- Cushions the end of the downward travel in a hand flaring tool, when someone winds it down with no die bar in place.
- Lies loose on the flat top of a steel neck; that face runs from Ø22.6 to Ø27.5.
- An M22 threaded sleeve turns and moves through it.
- The sleeve's steel collar, flat out to Ø28.8, comes down on it while turning.
- In normal work the collar comes to about 8 mm above the neck and must not touch the ring.
- A 6 N·m hand presses the collar down with about 1.5 kN.
- Greasy surroundings. 8,000 a year.

Steel landing on steel under a fine thread would jam, so this ring has to be softer than both faces and still carry 1.5 kN. PA6 suits that and stands grease. The ring bears on the neck from its own Ø23 bore out to Ø27.5, which is 178 mm², so the pressure is about 8.4 MPa.

The Ø23 bore clears the thread by 0.5 mm all round. The outside is Ø28, inside the collar's flat. At 3 mm high it leaves about 5 mm between itself and the collar in normal work. It is injection moulded, with one even section and 1° of draft. It needs no fastening, because the collar above keeps it on the neck.

CAD program (OpenSCAD, mm):

```openscad
// Buffer ring.

$fn = 96;

ring_d = 28;
ring_bore = 23;
ring_h = 3;
ring_draft = 1;

inset = ring_h * tan(ring_draft);

// the wall thins towards the top on both sides
rotate_extrude()
    polygon([
        [ring_bore / 2, 0],
        [ring_d / 2, 0],
        [ring_d / 2 - inset, ring_h],
        [ring_bore / 2 + inset, ring_h]
    ]);
```
